Under a cutter's 4 mm table top, a nut follows the fence's locking pin along a curved slot. This piece guides the nut and supports the weakened top. Datum in mm: fence pivot, x away from the knife, y toward the nearer side rail, depth from the top's underside.

- The pin moves on a 148 radius, from (-148, 0) through 45 degrees to (-105, -105). Its tip reaches 4.8 deep.
- The nut is a standard M5: 8 across flats, 4.7 high. It must not turn, must clamp against the top, and must come free when loosened.
- Two cross bars lie at x -162 and -12. Their upper flanges are 12 wide; their lower ones, 24 wide, offer a ledge at depth 19.5.
- The rail's face is at y 6.5.
- The top has a countersunk M4 hole at (-134, -10.5).
- An 800 N knee may rest above. Chips fall through the slot.
- 4,000 a year.

A curved channel, a plate and ribs in one piece call for a moulding, and the knee's load calls for glass-filled nylon, PA6-GF30.

The channel is 8.4 mm wide, so an 8 mm nut slides but can't turn. It is 5.5 mm deep, which lets the loosened nut sink 0.8 mm off the top. It runs out through the edge beside the rail, and four 5 mm holes in its floor let chips out.

A 2.5 mm plate, 137 x 142 mm, lies against the top and fits between the bars. Four ribs, 2 mm thick, stand on both ledges and bridge the gap. If they share the knee's load, each takes 200 N spread over 137 mm, or 3.4 Nm. Where the channel crosses, 14 mm of rib height remains, and that alone sees about 50 MPa.

The ribs and the channel have 0.75 degrees of draft. One M4 screw through the top holds the piece in place; the bars carry the load.

The model, in CadQuery:

```python
"""Nut guide. Holds the nut captive, and bridges two cross bars to carry the slot's edges; its top lies at z = 0.

The fence pivot, the brief's datum, is at x = 331, y = 156.5 here; depth runs toward -z.
"""

import math

import cadquery as cq

CLEAR = {4: 4.5, 5: 5.5, 6: 6.6, 8: 9, 12: 13.5}  # clearance holes
BAR_XS, BAR_W, BAR_H, BAR_WALL = (169, 319, 469), 12, 22, 2.5
LEDGE_DROP = BAR_H - BAR_WALL
BAR_ROOM = BAR_W / 2 + 0.3
RAIL_Y = 163
FENCE_X = 331
FENCE_Y = 156.5
SLOT_R = 148
MITRE = 45
NUT_H, NUT_DROP, TRACK_W, TRACK_WALL, TRACK_DRAFT = 4.7, 0.8, 8.4, 2.5, 0.75  # an ISO 4032 M5 nut runs in the guide's track
TRACK_X0, TRACK_X1, TRACK_Y0, TRACK_Y1 = BAR_XS[0] + BAR_ROOM, BAR_XS[1] - BAR_ROOM, 20, RAIL_Y - 0.5
JOIST_YS, JOIST_W, DRAIN_D, DRAINS, DRAIN_STEP = (30, 62, 94, 126), 2, 5, 4, 14  # the guide's ribs and chip holes
TRACK_SCREW = (197, 146)
MID_X, MID_Y = (TRACK_X0 + TRACK_X1) / 2, (TRACK_Y0 + TRACK_Y1) / 2


def lock_arc(before, after, width, inset, z):
    """The knurled pin's way from square to mitre, so many degrees longer at each end, as an outline drawn in by inset."""
    start, end = math.radians(180 - before), math.radians(180 + MITRE + after)
    middle = (start + end) / 2
    outer, inner = SLOT_R + width / 2 - inset, SLOT_R - width / 2 + inset

    def at(r, angle):
        return r * math.cos(angle), r * math.sin(angle)

    return (
        cq.Workplane("XY", origin=(FENCE_X, FENCE_Y, z))
        .moveTo(*at(outer, start + math.asin(inset / outer)))
        .threePointArc(at(outer, middle), at(outer, end - math.asin(inset / outer)))
        .lineTo(*at(inner, end - math.asin(inset / inner)))
        .threePointArc(at(inner, middle), at(inner, start + math.asin(inset / inner)))
        .close()
        .val()
    )


def track(wall=0):
    """The nut's curved way, open toward the side rail, or with a wall the channel round it."""
    before, after = (2, 3) if wall else (4, 2)
    width, depth = TRACK_W + 2 * wall, NUT_H + NUT_DROP + wall
    inset = depth * math.tan(math.radians(TRACK_DRAFT))
    top = lock_arc(before, after, width, 0, 0)
    bottom = lock_arc(before, after, width, inset, -depth)
    return cq.Workplane(obj=cq.Solid.makeLoft([top, bottom], True))


part = (
    cq.Workplane("XY", origin=(MID_X, MID_Y, 0))
    .rect(TRACK_X1 - TRACK_X0, TRACK_Y1 - TRACK_Y0)
    .extrude(-TRACK_WALL)
    .edges("|Z")
    .fillet(1)
)

joist = cq.Sketch().rect(TRACK_X1 - TRACK_X0 - 0.4, JOIST_W).vertices().fillet(0.6)
for y in JOIST_YS:
    part = part.union(
        cq.Workplane("XY", origin=(MID_X, y, -TRACK_WALL))
        .placeSketch(joist)
        .extrude(TRACK_WALL - LEDGE_DROP, taper=TRACK_DRAFT)
    )

part = part.union(track(TRACK_WALL)).cut(track())

drains = (
    cq.Workplane("XY", origin=(FENCE_X, FENCE_Y, 0))
    .polarArray(SLOT_R, 184, DRAIN_STEP, DRAINS, fill=False)
    .circle(DRAIN_D / 2)
    .extrude(-LEDGE_DROP)
)
screw = cq.Workplane("XY").moveTo(*TRACK_SCREW).circle(CLEAR[4] / 2).extrude(-TRACK_WALL)

result = part.cut(drains).cut(screw)
```
